Each corner of a soil testing rig stands on a hand-turned jack. We need the upright guide in which the jack's leg slides, and through which the corner's load passes. All heights are from its lower end.

- Leg: 32 mm threaded bar, sliding freely inside. Near its top it is staked out to 33.8 mm across, so that the nut can't run off, and this part slides inside too.
- Nut: carries the lower end in a cup of 42.8 mm bore, 6 mm deep, and turns against it.
- Deck side: two steel ears, 36 mm tall, are welded on at heights of 88 and 171 mm. Their bolts lie 52 mm from the leg's axis.
- Keeper: a small hook that holds the nut up during travel is fixed on the deck side by two M4 screws, at 16 and 32 mm.
- Load: 3 kN upwards from the nut.
- Mud and rain.
- 240 a year.

Standard pipe of 42.4 mm outside diameter may measure up to 42.9 mm, and paint adds to that, so unturned it may not enter the 42.8 mm cup. The lowest 7 mm is therefore turned to 42.2 mm, which leaves 0.6 mm for paint and for the nut to turn; the rest is only sawn to length.

A 4 mm wall makes the bore 34.4 mm, which leaves the 32 mm leg 2.4 mm of play but its staked part only 0.6 mm. A wall 10% over size, which standard pipe may have, takes 0.8 mm, and the leg jams. The wall is therefore 3.2 mm: the bore is 36 mm, with 2.2 mm of play at the staking. A wall 10% over size takes 0.6 mm of that, and the rest is for paint and grit.

The load comes up the axis, but the bolts are 52 mm to one side: 3,000 x 0.052 = 156 N m at most. With the 3.2 mm wall the pipe's section modulus is 3.6 cm³, so it sees 43 MPa in bending. S235 is enough, and it welds well to the ears.

The length is 193 mm. The upper ear ends at 189 mm, and the last 4 mm give its weld somewhere to sit. Two M4 holes for the keeper go through one wall only, at 16 and 32 mm. The 3.2 mm wall gives their threads four and a half turns. The keeper's screws reach 4 mm in, so the keeper's designer is asked for a 0.8 mm washer under each head, to keep them out of the bore.

CAD program (CadQuery, mm):

```python
"""Jack tube."""

import cadquery as cq

jack_d = 42.4
jack_top = 415
jack_low = 222
jack_wall = 3.2
seat_d, seat_high = 42.2, 7  # the lower end is turned to enter the nut's cup
keeper_holes = (16, 32)  # above the tube's end

inside, high = jack_d - 2 * jack_wall, jack_top - jack_low

tube = (
    cq.Workplane("XY")
    .circle(seat_d / 2)
    .extrude(seat_high)
    .faces(">Z")
    .workplane()
    .circle(jack_d / 2)
    .extrude(high - seat_high)
    .faces(">Z")
    .workplane()
    .hole(inside)
)

keepers = (
    cq.Workplane("YZ")
    .pushPoints([(0, z) for z in keeper_holes])
    .circle(4 / 2)
    .extrude(-30)
)

result = tube.cut(keepers)
```
